Two of these rods stop the tool plate of an air cylinder from turning; that makes 10,000 a year. They stand 31.1 mm apart. Measure from the plate's back face, rearward.

- Plate: a 6 H9 pocket, 1.5 mm deep. An M4 screw comes through its floor, reaches 7.3 mm into the rod and is tightened to 1.5 N m.
- At rest the cylinder's body begins at 5.5 mm. That gap is the only place to hold the rod.
- A lined bush for a 6 mm shaft lies at 7 to 17 mm at rest and at 67 to 77 mm with the stroke out. It should stay filled.
- Behind it is a 7 mm channel, blocked at 80.4 mm at rest. The stop can give another 1.1 mm.

The plate may bring 0.3 N m of torque at full stroke. Expect damp air and 0.6 m/s.

Length comes first. The rod must reach past 77 mm to fill its bush when out, yet stay short of 80.4 − 1.1 = 79.3 mm. It ends at 78.5 mm, which with 1.5 mm in the pocket makes 80 mm.

It is 303 stainless, turned from drawn bar and ground centreless to 5.97 mm for the bush. The tail has a 0.6 mm lead-in. The M4 thread is 10 mm deep for the screw's 7.3 mm.

Flats 5 mm across lie 0.5 to 4.5 mm behind the plate, in the open gap, so a spanner can take the screw's torque. The end in front of them stays round for the pocket. The flats leave only 0.5 mm beside the thread, the rod's weak spot. The torque puts 0.3 / 0.0311 = 9.6 N on each rod, and there 9.6 × 72 / 14 mm³ = about 50 MPa, which 303 carries.

The model, in FreeCAD:

```python
"""Guide rod. z = 0 is the tail."""

import math
import FreeCAD as App
import Part
from FreeCAD import Vector

STROKE = 60
RUN_FIT = 0.03  # off each shaft that runs or slips in a bore of nominal size
LEAD_IN = 0.3
BREAK = 0.1  # at the front end's edge and the thread's mouth
PITCH = {4: 0.7, 5: 0.8, 6: 1, 8: 1}  # M8 is the fine thread M8 x 1
CORE = {d: round(d - p, 1) for d, p in PITCH.items()}  # tap drills
POINT = math.tan(math.radians(20))  # length of a 140 degree drill point for each mm of radius
FLATS_L = 4  # for a spanner
GUIDE_D = 6
GUIDE_L = STROKE + 20  # fills its bush when out, and stops 1.9 short of the channel's blocked end when in
GUIDE_AF = 5
GUIDE_FLATS_FROM = 2  # from the front end, which stays round for its pocket in the plate
GUIDE_THREAD = 4
GUIDE_THREAD_L = 10
GUIDE_DRILL_L = 12.5
GUIDE_TAIL = 0.6  # lead-in for the bush


def half_section(*points):
    """The half section of a round piece through (diameter, z) points."""
    corners = [Vector(d / 2, 0, z) for d, z in points]
    return Part.Face(Part.makePolygon(corners + corners[:1]))


def tapped_end(d, thread_l, drill_l, z):
    """Half section of a blind thread in a rod's end at z, with countersink and drill point."""
    return half_section((0, z), (d + 2 * BREAK, z), (d, z - BREAK), (d, z - thread_l), (CORE[d], z - thread_l), (CORE[d], z - drill_l), (0, z - drill_l - CORE[d] / 2 * POINT))


def spanner_flats(across, z):
    """What two flats take off a rod below z."""
    cut = Part.makeBox(across, across, FLATS_L, Vector(across / 2, -across / 2, z - FLATS_L))
    return Part.makeCompound([cut, cut.rotated(Vector(0, 0, 0), Vector(0, 0, 1), 180)])


d = GUIDE_D - RUN_FIT
rod = half_section((0, 0), (d - 2 * LEAD_IN, 0), (d, GUIDE_TAIL), (d, GUIDE_L - BREAK), (d - 2 * BREAK, GUIDE_L), (0, GUIDE_L)).revolve(Vector(0, 0, 0), Vector(0, 0, 1), 360)
thread = tapped_end(GUIDE_THREAD, GUIDE_THREAD_L, GUIDE_DRILL_L, GUIDE_L).revolve(Vector(0, 0, 0), Vector(0, 0, 1), 360)
rod = rod.cut(thread)
rod = rod.cut(spanner_flats(GUIDE_AF, GUIDE_L - GUIDE_FLATS_FROM))

result = rod.removeSplitter()
Part.show(result)
```
